A pool robot drains through its tail when it is lifted out. This part closes the window in the tail and lets the water through. Positions: x from the midplane, y forward from the body's middle, z up from the floor.

- Tail skin, 2.8 mm thick, bowed to a radius of 900 mm seen from above. On the midplane its outside passes y/z = -206.5/154, -198/193, -183.5/224.5 and -178/255.
- Window corners at x/z = ±77/178, ±99/222 and ±90/232.
- Two ledges inside the window's lower edge: x = ±46.5, 11 wide, top at z = 178, reaching 12.8 in from the outer skin.
- Open area at least 1,800 mm²; the drain behind it has 1,600 mm².
- No opening passes a 10 mm ball.
- Stay ahead of y = -215, where the tracks meet a pool wall.
- No load but draining water and a hand; goes on from behind without tools.
- Full sun, chlorinated water.
- 30,000 a year.

The drain needs 1,800 mm² of opening that still stops a 10 mm ball, so I use many small cells rather than slots. Hexagons on a pitch of 15.5 by 10 mm with 1.5 mm webs are 8.5 mm high inside. The whole cells of the lower field alone give over 2,000 mm².

ASA stands the sun, and injection moulding forms all cells in one pull to the rear, so every cell is drafted in that direction. The plate is 2.4 mm thick, follows the tail's bow and overlaps the window all round. Its middle is raised into a brow, which stays about 7 mm short of the tracks' reach.

It snaps in. Two hooks grip the inner ends of the lower ledges and two the window's sides, each 7 mm wide with a 0.7 mm barb. Two lugs sit under the upper edge. A slit beside each hook lets the mould form the barb without a slide.

CAD program (CadQuery, mm):

```python
"""Grille."""

import math
import cadquery as cq

SIDES = (-1, 1)  # left, right
DRAFT = 0.7  # degrees, on hidden moulded walls
LEAST_DRAFT = 0.55  # in holes and seats
WALL = 3
BARB = 0.7
SHELL_WALL = 2.8
TAIL_R = 900  # the bow of the tail, seen from above
HAUNCH = [(154, -206.5, 151.5, 173.5, 173.5), (193, -198, 138, 157, 165), (232, -179.5, 117, 131, 148)]
TAIL = [(130, -200), (270, -175.5)]  # z, y above the haunches
GRILLE = [(83, 172.5, 10), (109.5, 224.5, 4), (86, 246.5, 4)]
GRILLE_WINDOW = [(77, 178, 5), (99, 222), (90, 232, 3)]
GRILLE_FIELD = [(74, 180, 7), (90, 211.5, 3)]
BROW = [(-200, 168), (-207, 178), (-200.3, 213.5, 2), (-197.5, 218), (-184, 230)]
BROW_SIDE = (92, -196.5, 214)  # its corner
CELL_X, CELL_Z, BROW_CELL_Z, CELL_WEB, GRILLE_T = 15.5, 10, 8, 1.5, 2.4
BEAD = (1.6, 0.8)  # round the field of cells
HOOK_X, HOOK_Z, HOOK_W, HOOK_LEDGE = 3 * CELL_X, 210, 7, 10


def shape(points, plane):
    """A closed sketch on a plane."""
    flat = [cq.Vector(*p[:2]) for p in points]
    stops = []
    for k, p in enumerate(points):
        here, how = flat[k], p[2] if len(p) > 2 else 0
        if how == "arc" or not how:
            stops.append((here, how))
            continue
        back, on = (flat[k - 1] - here).normalized(), (flat[(k + 1) % len(flat)] - here).normalized()
        half = math.acos(back.dot(on)) / 2
        stops += [(here + back * (how / math.tan(half)), 0), (here + (back + on).normalized() * (how / math.sin(half) - how), "arc"), (here + on * (how / math.tan(half)), 0)]
    sketch = cq.Workplane(plane).moveTo(stops[0][0].x, stops[0][0].y)
    for (behind, last_how), (here, how) in zip(stops, stops[1:]):
        if last_how:
            sketch = sketch.threePointArc((behind.x, behind.y), (here.x, here.y))
        elif not how:
            sketch = sketch.lineTo(here.x, here.y)
    return sketch.close()


def inset(points, by):
    """The outline moved inward, or outward if by is negative."""
    flat = [cq.Vector(*p[:2]) for p in points]
    turn = math.copysign(1, sum(a.cross(b).z for a, b in zip(flat, flat[1:] + flat[:1])))
    moved = []
    for k, p in enumerate(points):
        come, go = (flat[k] - flat[k - 1]).normalized(), (flat[(k + 1) % len(flat)] - flat[k]).normalized()
        q = flat[k] + cq.Vector(0, 0, turn).cross(come + go) * (by / (1 + come.dot(go)))
        rest = [how if how == "arc" else max(how - by * math.copysign(1, turn * come.cross(go).z), 0.5) for how in p[2:] if how]
        moved.append((q.x, q.y, *rest))
    return moved


def both(half):
    """A symmetric outline from its right half."""
    return [*half, *((-p[0], *p[1:]) for p in reversed(half) if p[0])]


def oblong(wide, high, at=(0, 0)):
    return [(at[0] + a * wide / 2, at[1] + b * high / 2) for a, b in ((1, -1), (1, 1), (-1, 1), (-1, -1))]


def level(z):
    return cq.Plane.named("XY", (0, 0, z))


def across(y):
    """The plane at y, drawn in x and z."""
    return cq.Plane.named("XZ", (0, y, 0))


def lengthwise(x):
    """The plane at x, drawn in y and z."""
    return cq.Plane.named("YZ", (x, 0, 0))


def drafted(points, plane, start, end, angle=DRAFT):
    """Two sketches for a loft that narrows from start to end; a negative angle widens it."""
    return [shape(points, plane(start)), shape(inset(points, abs(end - start) * math.tan(math.radians(angle))), plane(end))]


def lofted(sketches):
    return cq.Workplane(obj=cq.Solid.makeLoft([sketch.val() for sketch in sketches], True))


def row_at(rows, y):
    """The row at y, on a smooth curve through the rows of a table."""
    k = min(max(sum(r[0] <= y for r in rows) - 1, 0), len(rows) - 2)
    before, a, b, after = rows[max(k - 1, 0)], rows[k], rows[k + 1], rows[min(k + 2, len(rows) - 1)]
    h = b[0] - a[0]
    t = (y - a[0]) / h
    return [(1 + 2 * t) * (1 - t) ** 2 * p + t * t * (3 - 2 * t) * q + h * t * (1 - t) * ((1 - t) * (q - o) / (b[0] - before[0]) - t * (r - p) / (after[0] - a[0]))
            for o, p, q, r in zip(before[1:], a[1:], b[1:], after[1:])]


def bowed(profile, front, radius):
    """A side view swept along the bow of the nose (radius > 0) or of the tail."""
    y = front - radius
    return shape(profile, lengthwise(0)).revolve(60, (y, 0, 0), (y, 1, 0)).rotate((0, y, 0), (0, y, 1), -30)


def tail_side(w):
    """The shell's tail on the centre line, w inside it, from the bottom up."""
    (low, middle, _), ((z0, y0), (z1, y1)) = HAUNCH, TAIL
    upper = lambda z: y0 + (y1 - y0) * (z - z0) / (z1 - z0)
    return [(low[1] + w, low[0]), (middle[1] + w * 1.08, middle[0], "arc"), (upper(224.5) + w * 1.05, 224.5), (upper(255) + w, 255)]


def tail_y(x, z, w):
    side = tail_side(w)
    y = row_at([(p[1], p[0]) for p in side[:3]], z)[0] if z < side[2][1] else side[2][0] + (side[3][0] - side[2][0]) * (z - side[2][1]) / (side[3][1] - side[2][1])
    return y + x * x / 2 / TAIL_R


def behind_tail(w):
    return bowed([*tail_side(w), (-150, 255), (-150, HAUNCH[0][0])], -195, -TAIL_R)


def brow(w):
    """The raised middle of the grille."""
    x, y0, z0 = BROW_SIDE
    side = lambda y: both([(x - 1.5 * w + 1.1 * (y - y0) + 0.15 * (z - z0), z) for z in (160, 240)])
    body = bowed(inset([*BROW, (-170, 230), (-170, 168)], w), -195, -TAIL_R)
    return body.intersect(lofted([shape(side(y), across(y)) for y in (-212, -172)]))


def cell(column, z, high):
    x, wide = column * CELL_X, CELL_X * 2 / 3
    return inset([(x + wide, z), (x + wide / 2, z + high / 2), (x - wide / 2, z + high / 2), (x - wide, z), (x - wide / 2, z - high / 2), (x + wide / 2, z - high / 2)], CELL_WEB / 2)


def honeycomb():
    """The open cells, and the blind ones along the top, as pins that narrow from behind."""
    behind = cq.Plane((0, -210, 0), (-1, 0, 0), (0, 1, 0))
    face = lambda points: cq.Face.makeFromWires(shape(points, behind).val())
    field = face(both(GRILLE_FIELD))
    lower = [face(cell(c, 184 + CELL_Z * (r - c % 2 / 2), CELL_Z)).intersect(field) for c in range(-6, 7) for r in range(4)]
    upper = [face(cell(c, z, BROW_CELL_Z)) for c in range(-5, 6) for z in ((223.5,) if c % 2 else (219.5, 227.5))]
    blind = [face(cell(c, 231.5, BROW_CELL_Z)) for c in range(-5, 6, 2)] + [face(cell(c, 227.5, BROW_CELL_Z)) for c in (-6, 6)]
    through = [f for found in lower for f in found.Faces() if f.Area() > 12] + upper
    return [cq.Compound.makeCompound([cq.Solid.extrudeLinear(f, cq.Vector(0, 36, 0), LEAST_DRAFT) for f in faces]) for faces in (through, blind)]


def grille_hooks():
    """Two hooks grip ledges under the shell's window, and two its sides. Each comes with the slit through which the mould forms its barb"""
    (x0, z0, _), (x1, z1) = GRILLE_WINDOW[:2]
    side_x = x0 + (x1 - x0) * (HOOK_Z - z0) / (z1 - z0)
    for s in SIDES:
        for x, z, edge, ledge in ((HOOK_X, z0, (-1, 0, 0), HOOK_LEDGE), (side_x, HOOK_Z, (x0 - x1, 0, s * (z0 - z1)), 0)):
            place, catch = cq.Plane((s * x, 0, z), (0, 1, 0), edge).location, SHELL_WALL + ledge + 0.3
            y = tail_y(x, z, catch) + 1.5
            hook = shape([(y - 24, BARB), (y, BARB), (y + 3, -0.6), (y + 3, -1.3), (y - 24, -1.7)], level(-HOOK_W / 2)).extrude(HOOK_W)
            slit = lofted(drafted(oblong(1, HOOK_W + 1, at=(0.4, 0)), lengthwise, y, y - 30, -LEAST_DRAFT))
            yield hook.val().moved(place), slit.val().moved(place).cut(behind_tail(catch).val())


holes, blind = honeycomb()
dimples = cq.Workplane(obj=blind).cut(behind_tail(0.7 - GRILLE_T))
bead = (
    lofted(drafted(inset(both(GRILLE_FIELD), -BEAD[0]), across, -190, -212))
    .cut(lofted(drafted(inset(both(GRILLE_FIELD), 0.2), across, -190, -212, -DRAFT)))
    .intersect(brow(0).translate((0, -BEAD[1], 0)))
    .cut(brow(WALL / 2))
)
hooks, slits = [cq.Compound.makeCompound(tools) for tools in zip(*grille_hooks())]
fittings = cq.Workplane(obj=hooks).intersect(behind_tail(-GRILLE_T / 2).union(brow(WALL / 2)))
top = GRILLE_WINDOW[-1][1]
for s in SIDES:  # lugs under the window's upper edge
    fittings = fittings.union(lofted(drafted(oblong(HOOK_W, 1.4, at=(s * HOOK_X, top - 0.8)), across, tail_y(HOOK_X, top, -GRILLE_T / 2), tail_y(HOOK_X, top, SHELL_WALL))))
grille = (
    behind_tail(-GRILLE_T - 0.2)
    .union(brow(0))
    .intersect(lofted(drafted(both(GRILLE), across, -172, -212, 1)))
    .cut(behind_tail(-0.2))
    .cut(brow(WALL))
    .union(bead)
    .cut(holes)
    .cut(dimples)
    .union(fittings)
    .cut(slits)
)

result = grille
```
